In each of a drone's four folding arms, three motor wires of 0.7 mm run on toward a hinge that swings 114°. In two of the arms a 0.64 mm coaxial lead joins them; the bundle is then a square of two by two. Something has to grip the wires just ahead of the hinge, so that the flexing and a tug of about 1 N don't reach the soldered ends.

It sits in the arm's plastic channel, which is open below until a cover goes on. Between its walls the channel is 5.8 mm wide near the mouth, and 5.3 to 5.6 mm wide 3.6 mm further in. Along the arm there is 5 mm of room. The wires are already soldered at the motor and can't be threaded. Outdoor use, up to 40 °C. We need 400,000 a year.

The wires must be gripped without cutting into their insulation, and the piece must go on from the side. That calls for rubber. EPDM stands weather, and at this size it is pressed in a mould with many cavities that parts across the bore.

The block is 3 mm long and 3.6 mm high. It tapers from 5.9 to 5.6 mm, a little wider than the channel, so it stays put by itself while its glue sets.

The bore is 1.0 mm square with rounded corners, and the same piece serves arms with three leads and with four. A bore of 1.4 mm, which two 0.7 mm wires side by side just fill, would hardly grip them. Where the channel is widest, its walls squeeze the block by only 0.05 mm on average, about 1% of the 4.3 mm of rubber beside such a bore. With rubber of 4 MPa, 1.4 x 3 mm of contact on each side and friction of 0.5, that holds about 0.2 N of the 1 N tug, and the thinner coaxial lead lies loose. In the 1.0 mm bore the wires themselves add 0.4 mm: the squeeze grows to 0.45 mm, over 9%, and by the same sum holds about 1.6 N. The coaxial lead and the wire beside it, 1.34 mm together, are gripped too. Where there are only three leads, one pair spans the bore and half the contact is left. But those arms have the narrowest channel, which brings the squeeze to 0.6 mm, and the pair alone holds just over 1 N. A 0.5 mm slit runs from the bore to the wide face; the rubber opens as each wire is pressed in, and closes behind it.

The model, in build123d:

```python
"""Wire grommet. Bonded in an arm's channel, it grips the wires ahead of the hinge. They are laid in through its slit."""

import math
from build123d import *

GROMMET_L = 3.0
GROMMET_SLIT = 0.5


def spot(along, u, v, w):
    """A point of an outline (u, v) that lies at w along "x", "y" or "z"."""
    return Vector({"x": (w, u, v), "y": (u, w, v), "z": (u, v, w)}[along])


def outline(corners, w, along="z", inset=0.0):
    """A closed outline through corners (u, v) or (u, v, radius), moved inward by inset. w is its level, or rows (v, level)."""
    points = [Vector(c[0], c[1]) for c in corners]
    ring = list(zip(points[-1:] + points[:-1], points, points[1:] + points[:1]))
    sense = math.copysign(1, sum(p.cross(q).Z for _, p, q in ring))
    runs = []
    for (before, p, after), corner in zip(ring, corners):
        a, b = (p - before).normalized(), (after - p).normalized()
        inward = Vector(-a.Y - b.Y, a.X + b.X) * (sense / (1 + a.dot(b)))
        p, turn = p + inward * inset, math.atan2(a.cross(b).Z, a.dot(b))
        r = max(corner[2] - inset * sense * math.copysign(1, turn), 0.1) if len(corner) > 2 else 0
        reach, bulge = r * abs(math.tan(turn / 2)), r * (1 / math.cos(turn / 2) - 1)
        runs.append([spot(along, q.X, q.Y, between(w, q.Y) if isinstance(w, list) else w) for q in ([p - a * reach, p + (b - a).normalized() * bulge, p + b * reach] if r else [p])])
    edges = []
    for run, following in zip(runs, runs[1:] + runs[:1]):
        if len(run) == 3:
            edges.append(Edge.make_three_point_arc(*run))
        if (following[0] - run[-1]).length > 1e-6:
            edges.append(Edge.make_line(run[-1], following[0]))
    return Wire(edges)


def slab(corners, start, end, draft=0.0, along="z", inset=0.0):
    """An outline extruded from start to end; it narrows by the draft on its way."""
    first = outline(corners, start, along, inset)
    if not draft:
        return Solid.extrude(Face(first), spot(along, 0, 0, end - start))
    return Solid.make_loft([first, outline(corners, end, along, inset + abs(end - start) * slope(draft))], ruled=True)


def slope(degrees):
    return math.tan(math.radians(degrees))


def rect(u0, u1, v0, v1, r=0):
    return [(u, v, r) if r else (u, v) for u, v in ((u0, v0), (u1, v0), (u1, v1), (u0, v1))]


def whole(half):
    """An outline from its half on the positive side."""
    return [*half, *((-c[0], *c[1:]) for c in reversed(half) if c[0])]


def between(rows, x):
    """The second column of rows at x, on straight lines."""
    x = min(max(x, rows[0][0]), rows[-1][0])
    return next(a[1] + (b[1] - a[1]) * (x - a[0]) / (b[0] - a[0]) for a, b in zip(rows, rows[1:]) if x <= b[0])


with BuildPart() as grommet:
    add(slab(whole([(2.95, -1.8, 0.4), (2.8, 1.8, 0.4)]), -GROMMET_L / 2, GROMMET_L / 2, along="x"))
    add(slab(rect(-0.5, 0.5, -0.5, 0.5, 0.3), -GROMMET_L, GROMMET_L, along="x"), mode=Mode.SUBTRACT)  # narrower than two wires, to grip them
    add(slab(rect(-GROMMET_SLIT / 2, GROMMET_SLIT / 2, -2, 0), -GROMMET_L, GROMMET_L, along="x"), mode=Mode.SUBTRACT)

result = grommet.part
```
